- One side of the fork at a robot arm's wrist: it carries the free end of the pitch axis and comes off to let the wrist out.
- Datum: pitch axis; x to the rear, along the forearm.
- Bearing on the axis: 8 mm outside, 4 mm wide, with a 9.5 mm flange on the outer side, 0.9 mm thick.
- Inside, the tilting carrier turns 2 mm from this part's inner face, with screw heads 1.3 mm high.
- Two cross walls end at the inner face, with tabs 3 mm thick, 10.5 mm high and 2.8 mm long, centred on the axis height, at x = 22 to 25 and 33 to 36.
- One M3 screw at x = 21, axis height, pulls on a nut in the front wall.
- Load: a 10 N push on the tool.
- 500 a year, indoors.

Because it has to come off, this cheek is held to the walls by a single screw, and the two tabs do the locating. PVC sheet of 3 mm matches the tabs, and the load is only 10 N.

It is milled with the outside up. The bearing's seat is reamed to 7.94 mm for a press fit, with a lead-in on that side. Its flange stops on the outer face, so the inner end stands out by just 0.1 mm. The carrier's screw heads pass the inner face by 0.7 mm.

The slots are 0.2 mm larger than the tabs and have drilled corners. The screw runs so near the front wall that its hole would cut into the slot anyway, so the two form one opening.

The outline is a 15 mm radius round the axis, narrowing to 12.3 mm at the front wall. It runs on to x = 40, which leaves 3.9 mm behind the rear slot. Six 3 mm holes stand in an arc ahead of the bearing.

The model, in build123d:

```python
"""Pivot cheek."""

import math
from build123d import *

PLATE = 3
M3_CLEAR = 3.2
TAB_PLAY = 0.2
PRESS = 0.06  # metal in reamed or finish-cut PVC
RELIEF_D, RELIEF_IN = 1.5, 0.5  # drilled corner relief at tabs and slots
SMALL_LEAD_IN = 0.3
SCREW_OFF = 1
PIVOT_BEARING = (3, 8, 4)  # F693ZZ
PIVOT_SEAT_D = PIVOT_BEARING[1] - PRESS
FORK_R = 15
FORK_WAIST = 12.3
FORK_HORN = 14
FORK_HEEL = 9
FORK_END = 40
FORK_TAB, FORK_FRONT_X, FORK_REAR_X = 10.5, 25, 36  # rear faces of the two walls
FORK_SCREW_X = FORK_FRONT_X - PLATE - SCREW_OFF
RING_R, RING_HOLE, RING_COUNT = 11.6, 3, 6


def outline(*corners):
    """A polygon through (x, y, corner radius)."""
    with BuildSketch() as sketch:
        Polygon(*[c[:2] for c in corners], align=None)
        for x, y, radius in corners:
            if radius:
                fillet(sketch.vertices().sort_by_distance((x, y, 0))[0], radius)
    return sketch.sketch


def belt(*circles):
    """The outline that a belt takes round circles (x, y, radius), listed anticlockwise."""
    normals = []
    for (x0, y0, r0), (x1, y1, r1) in zip(circles, circles[1:] + circles[:1]):
        normals.append(math.atan2(y1 - y0, x1 - x0) - math.acos((r0 - r1) / math.hypot(x1 - x0, y1 - y0)))
    rim = lambda c, a: (c[0] + c[2] * math.cos(a), c[1] + c[2] * math.sin(a))
    with BuildSketch() as sketch:
        with BuildLine():
            for k, circle in enumerate(circles):
                on, off = normals[k - 1], normals[k]
                ThreePointArc(rim(circle, on), rim(circle, on + (off - on) % math.tau / 2), rim(circle, off))
                Line(rim(circle, off), rim(circles[(k + 1) % len(circles)], off))
        make_face()
    return sketch.sketch


def tab_slot(rear, height, length, screw=None):
    """An upright slot for a tab, with relieved corners; rear is the tab's rear face. A cross screw beside it has a notch."""
    middle = rear - PLATE / 2
    with BuildSketch() as sketch:
        with Locations((middle, height)):
            Rectangle(PLATE + TAB_PLAY, length + TAB_PLAY)
            with GridLocations(PLATE + TAB_PLAY - 2 * RELIEF_IN, length + TAB_PLAY - 2 * RELIEF_IN, 2, 2):
                Circle(RELIEF_D / 2)
        if screw:
            with Locations((screw, height)):
                Circle(M3_CLEAR / 2)
            with Locations(((screw + middle) / 2, height)):
                Rectangle(abs(screw - middle), M3_CLEAR)
    return sketch.sketch


def fork_blank(screw=None):
    waist_x, horn_x = FORK_FRONT_X - 1, FORK_REAR_X - PLATE
    half = [(waist_x, FORK_WAIST, 0), (horn_x - 1.5, FORK_WAIST, 1.5), (horn_x, FORK_HORN, 0.5), (FORK_REAR_X, FORK_HORN, 0.5), (FORK_REAR_X, FORK_HEEL, 1.2), (FORK_END, FORK_HEEL, 1)]
    with BuildSketch() as sketch:
        add(belt((0, 0, FORK_R), (waist_x, 0, FORK_WAIST)))
        add(outline(*[(x, -y, r) for x, y, r in half], *half[::-1]))
        add([tab_slot(FORK_FRONT_X, 0, FORK_TAB, screw), tab_slot(FORK_REAR_X, 0, FORK_TAB)], mode=Mode.SUBTRACT)
        with PolarLocations(RING_R, RING_COUNT, 90, 180, endpoint=True):
            Circle(RING_HOLE / 2, mode=Mode.SUBTRACT)
    return sketch.sketch


with BuildPart() as cheek:
    extrude(fork_blank(FORK_SCREW_X), amount=PLATE)
    with Locations((0, 0, PLATE)):
        CounterSinkHole(PIVOT_SEAT_D / 2, PIVOT_SEAT_D / 2 + SMALL_LEAD_IN, counter_sink_angle=90)

result = cheek.part
```
